Closing a toy's lithium battery for good, so that no child reaches the cell, is the job of this lid; heights are from the pack's underside and y runs forward from its tail. The ABS tray below it is 25.6 x 61.0 mm with 1.0 mm walls, and its rim at 8.0 mm has an outer lip 0.5 mm wide and 0.5 mm high; the pack slides in a tunnel 26.0 mm wide and 12.9 mm high. Inside, the cell starts at y = 3.7 mm and reaches up to 11.0 mm, and a charging board with its top at 5.0 mm lies between y = 48.8 and 59.8 mm and is pushed about by plugs. A latch tongue in the tray's floor, 1.2 mm thick with its tip at y = 2.3 mm, must be stopped after 1.55 mm of lift, before it can harm the cell. Make 200,000 a year.

Screws could be undone and snaps prised open, so the lid is welded on. That calls for the tray's own plastic, ABS, and injection moulding suits the number.

The top lies at 12.6 mm, so 0.3 mm of the tunnel's height stays free. With a 1.0 mm wall this leaves 0.6 mm over the cell. Round the rim a step drops inside the tray's lip with 0.05 mm of play, which locates the lid for the weld. The step is left out where the two sockets pass through the walls.

An ultrasonic weld needs a ridge to melt; a plain step would meet the tray flat on flat, and the lid might be prised off. The step therefore ends at 7.62 mm, 0.12 mm above the tray's ledge, and carries along its middle a ridge 0.26 mm high that tapers from 0.36 to 0.06 mm in width. The ridge holds the lid 0.14 mm high until it melts into that gap and the lid's wall comes down on the tray's lip; all heights given here are those after the weld.

A rib 12 mm wide hangs from the roof behind the cell's tail end and stops at 2.75 mm, just 1.55 mm above the latch. A hard press therefore ends on the rib, with the cell untouched. Two 1.4 mm posts end 0.03 mm above the charging board and keep it from lifting when a plug is pushed in.

The part in CadQuery (millimetres):

```python
"""Battery lid. As moulded, at its height after the weld."""

import math
import cadquery as cq

RIB_DRAFT = 0.8
SKIN = 1.05
CORNER_R, ROOT_R = 0.5, 0.3  # inside corners between walls, and at the roots of ribs and bosses
SHUT_DRAFT = 3.0  # the edges of openings in upright walls, where the mould's halves shut on each other
PACK_W = 25.6
PACK_H = 12.6
PACK_L, PACK_WALL, PACK_SPLIT, PACK_STEP = 61.0, 1.0, 8.0, 0.5
DIRECTOR_W, DIRECTOR_H, WELD_GAP = 0.36, 0.26, 0.12  # the ridge that melts in the weld, and the gap that it fills
CHARGER_Y = (48.8, 59.8)
CHARGER_Z = 4.2
CHARGER_T = 0.8
CHARGER_REST_X = 4.6
SOCKET_SIZE = (6.4, 6.0, 3.0)
USB_W, USB_Y = 8.2, sum(CHARGER_Y) / 2  # takes a micro-USB B plug
LATCH_T = 1.2
LATCH_Y = (2.3, 20.3)
LATCH_STROKE = 1.55


def tan(degrees):
    return math.tan(math.radians(degrees))


def outline(radius, z, inset):
    """The pack's plan at height z, with corners of that radius, drawn in by inset."""
    x, y, r = PACK_W / 2 - inset, PACK_L / 2 - inset, radius - inset
    return (
        cq.Workplane("XY", origin=(0, PACK_L / 2, z))
        .moveTo(r - x, -y)
        .lineTo(x - r, -y)
        .tangentArcPoint((r, r))
        .lineTo(x, y - r)
        .tangentArcPoint((-r, r))
        .lineTo(r - x, y)
        .tangentArcPoint((-r, -r))
        .lineTo(-x, r - y)
        .tangentArcPoint((r, -r))
        .close()
        .val()
    )


def stacked(radius, *levels):
    """A solid through the pack's plan at each level (z, inset)."""
    return cq.Workplane(obj=cq.Solid.makeLoft([outline(radius, z, inset) for z, inset in levels], True))


def rib(x0, x1, y0, y1, root_z, tip_z, draft=RIB_DRAFT):
    """A rib or window of that plan at its tip, wider toward its root."""
    high = root_z - tip_z
    spread = 2 * high * tan(draft)
    return (
        cq.Workplane("XY", origin=((x0 + x1) / 2, (y0 + y1) / 2, tip_z))
        .rect(x1 - x0, y1 - y0)
        .workplane(offset=high)
        .rect(x1 - x0 + spread, y1 - y0 + spread)
        .loft(ruled=True)
    )


def boss(x, y, d, root_z, tip_z, draft=RIB_DRAFT):
    """A round boss: d across at its tip."""
    high = root_z - tip_z
    return cq.Workplane(obj=cq.Solid.makeCone(d / 2, d / 2 + high * tan(draft), high, cq.Vector(x, y, tip_z)))


# The lid as a solid, and the room in it
lean = (PACK_H - PACK_SPLIT) * tan(RIB_DRAFT)
body = stacked(1.2, (PACK_SPLIT, 0), (PACK_H - 0.4, lean), (PACK_H, lean + 0.4))

ceiling = PACK_H - PACK_WALL
room = (
    stacked(
        1.2 + CORNER_R,
        (PACK_SPLIT - PACK_WALL, PACK_WALL),
        (ceiling, PACK_WALL + (ceiling - PACK_SPLIT) * tan(RIB_DRAFT)),
    )
    .faces(">Z")
    .edges()
    .fillet(CORNER_R)
)

# For the charging socket and the contacts
z, half = CHARGER_Z + CHARGER_T, SOCKET_SIZE[0] / 2 + 0.1
usb_notch = rib(PACK_W / 2 - 1.5, PACK_W / 2 + 1, USB_Y - USB_W / 2, USB_Y + USB_W / 2, PACK_SPLIT + 1, z - 0.5, SHUT_DRAFT)
socket_notch = rib(-half, half, PACK_L - 1.5, PACK_L + 1, PACK_SPLIT + 1, z - 0.1, SHUT_DRAFT)

# The step by which the lid is located in the tray and welded to it
inset = PACK_STEP + 0.05
foot = PACK_SPLIT - PACK_STEP + WELD_GAP
step = stacked(1.2, (PACK_SPLIT + 0.1, inset), (foot, inset + 0.03))

# The ridge along the middle of the step's end, which melts in the weld
middle = (inset + PACK_WALL) / 2
outer, inner = (
    stacked(1.2, (foot, middle + way * DIRECTOR_W / 2), (foot - DIRECTOR_H, middle + way * 0.03)) for way in (-1, 1)
)
energy_director = outer.cut(inner)

top = PACK_H - 0.5
lid = step.union(energy_director).cut(usb_notch).cut(socket_notch).union(body).cut(room)

stop_y = LATCH_Y[0] + 0.6
lid = lid.union(rib(-6, 6, stop_y - SKIN / 2, stop_y + SKIN / 2, top, LATCH_T + LATCH_STROKE))  # stops the latch short of the cell
for x in (-CHARGER_REST_X, CHARGER_REST_X):
    lid = lid.union(boss(x, CHARGER_Y[0] + 1.2, 1.4, top, CHARGER_Z + CHARGER_T + 0.03))

# The roots of the rib and the bosses, inside the rim of the ceiling
roots = cq.selectors.BoxSelector((-10, 2, ceiling - 0.1), (10, PACK_L - 3, ceiling + 0.1), boundingbox=True)
lid = lid.edges(roots).fillet(ROOT_R)

result = lid
```
